- Carries the rotating bell of a drone motor in two ball bearings and holds it down against the propeller's lift of 132 N. Torque passes from bell to propeller directly, not through the shaft.
- Datum: lower face of the lower bearing; heights upward in mm.
- Bearings: 12 mm bore, 8 wide, from 0 to 8 and from 18 to 26. The inner rings must not creep.
- Bell: 12.00 mm bore from 26 to 39, pressed on for good.
- Above the bell the propeller hub leaves a recess at least 16.2 mm across and 4 deep.
- Below the lower bearing there is 6 mm of room. A standard 12 × 1 shaft circlip holds the bearing there.
- Up to 3,230 rpm, in rain and pesticide mist.
- 120,000 a year.

Lift pulls the bell off the motor, so the shaft gets a head: 16 mm across and 3 thick, it sits on the bell within the hub's recess. The load then doesn't depend on the press fit. At the other end a groove of 11.5 mm diameter takes the circlip under the lower bearing.

Turned from 16 mm bar, about 40% of the metal would become chips. At 120,000 a year I head it cold from stainless wire instead, and plunge-grind the seats and the groove in one go. Both leave a radius under the head, which I limit to 0.3 mm. On a sharp-edged bore it would hold the head up to 0.3 mm off the bell, and the circlip has only 0.1 mm to spare in its groove. So I ask the bell's designer for a 0.5 mm chamfer at the top of the bore, which clears the radius.

Both bearings share a 12.006 mm seat, a light press. Above them the shaft steps up to 12.024 mm for the firm fit in the bell, so the tight part never has to pass through a bearing. Stress hardly matters: 132 N on the groove's 104 mm² is 1.3 MPa.

The part in CadQuery (millimetres):

```python
"""Motor shaft. The brief's datum, the lower face of the lower bearing, lies at z = 30 here."""

import cadquery as cq

BEARING_W = 8
SHAFT_D = 12
BEARING_Z = (30, 48)
BELL_GRIP = 0.024
BELL_TOP = 69
HEAD_ROOT_R = 0.3  # at most, to clear a 0.5 mm chamfer on the bell's bore


def shaft_section():
    r, seat = SHAFT_D / 2 + 0.003, (SHAFT_D + BELL_GRIP) / 2
    groove, end, foot = BEARING_Z[0], BEARING_Z[0] - 3.5, BEARING_Z[1] + BEARING_W
    return [
        (0, end), (r - 0.5, end), (r, end + 0.5),
        (r, groove - 1.1), (5.75, groove - 1.1), (5.75, groove), (r, groove),
        (r, foot), (seat, foot + 0.5), (seat, BELL_TOP),
        (8, BELL_TOP), (8, BELL_TOP + 2.5), (7.5, BELL_TOP + 3), (0, BELL_TOP + 3),
    ]


def make_motor_shaft():
    # k5 seat for both bearings, groove for DIN 471 12 x 1
    shaft = cq.Workplane("XZ").polyline(shaft_section()).close().revolve(360, (0, 0), (0, 1))
    # the smaller edge under the head is the corner, the larger one the head's rim
    under_head = cq.selectors.BoxSelector(
        (-7, -7, BELL_TOP - 0.1), (7, 7, BELL_TOP + 0.1), boundingbox=True
    )
    return shaft.edges(under_head).fillet(HEAD_ROOT_R)


result = make_motor_shaft()
```
